An air cylinder that lifts a gripping head stands on this plate, with a bank of vacuum ejectors beside it. Datum: the cylinder's axis at its mounting face, x to the right, y to the rear.

- Cylinder: 39.5 mm square, M5 threads at x and y = ±13.
- Below it a 12.7 mm push rod rises to 6 mm under the mounting face.
- Two upright plates carry the part. They are 12.7 mm thick, centred at x = ±42, and run from y = -28 to 25.7, with M5 threads in their tops at y = -18 and 15.
- Ejector bank: 0.42 kg, flat base from x = -107 to -27 and y = -28 to 42, M4 threads at x = -91, y = -19 and 9.
- Cylinder force: 206 N down on the part, 74 N up.
- Ten a year.

Everything mounts on one level, so the part is a flat plate, 212 x 74 x 12.7 mm, milled and drilled in one clamping from 6061-T6.

At the top of its stroke the push rod enters the plate by 6.7 mm. The centre hole is therefore 16 mm and leaves 1.65 mm all round. Screws from below hold the cylinder and the ejector bank.

The screws into the uprights go in from above, and the left pair lies under the ejector bank. Their heads are sunk 5.6 mm so that the bank sits flat.

The plate spans 84 mm between the uprights. With 206 N in the middle, the moment is 4.3 N m, and the section beside the centre hole has 1560 mm³: under 3 MPa. The thickness serves the sunk heads more than the load.

The model, in CadQuery:

```python
"""Tower top. The origin lies under the cylinder."""

import cadquery as cq


def pair(half, mid=0):
    return mid - half, mid + half


def grid(xs, ys):
    """Every point whose x and y are among these values."""
    return [(x, y) for x in xs for y in ys]


T13 = 12.7
CLEAR = {4: 4.5, 5: 5.5}  # ISO 273, medium
COUNTERBORE = {5: 9.5}  # for ISO 4762 heads
SUNK = {m: m + 0.6 for m in COUNTERBORE}
LIFT_X = 45
LIFT_Y = 318
TOWER_X = pair(42, LIFT_X)
TOWER_SCREWS = (300, 333)
TOWER_TOP = ((-62, 150), (288, 362))
EJECTOR_AT = (-22, 325)
EJECTOR_SCREWS = grid((-24,), pair(14, -12))
CYLINDER_HOLES = grid(pair(13), pair(13))

(left, right), (front, rear) = TOWER_TOP
own = (-LIFT_X, -LIFT_Y, 0)

plate = (
    cq.Workplane("XY", origin=own)
    .center((left + right) / 2, (front + rear) / 2)
    .rect(right - left, rear - front)
    .extrude(-T13)
    .edges("|Z")
    .fillet(2)
)

plate = (
    plate.faces(">Z")
    .workplane(origin=(0, 0, 0))
    .hole(16)
    .pushPoints(CYLINDER_HOLES)
    .hole(CLEAR[5])
)

plate = (
    plate.faces(">Z")
    .workplane(origin=own)
    .pushPoints(grid(TOWER_X, TOWER_SCREWS))
    .cboreHole(CLEAR[5], COUNTERBORE[5], SUNK[5])
)

plate = (
    plate.faces(">Z")
    .workplane(origin=own)
    .center(*EJECTOR_AT)
    .pushPoints(EJECTOR_SCREWS)
    .hole(CLEAR[4])
)

result = plate
```
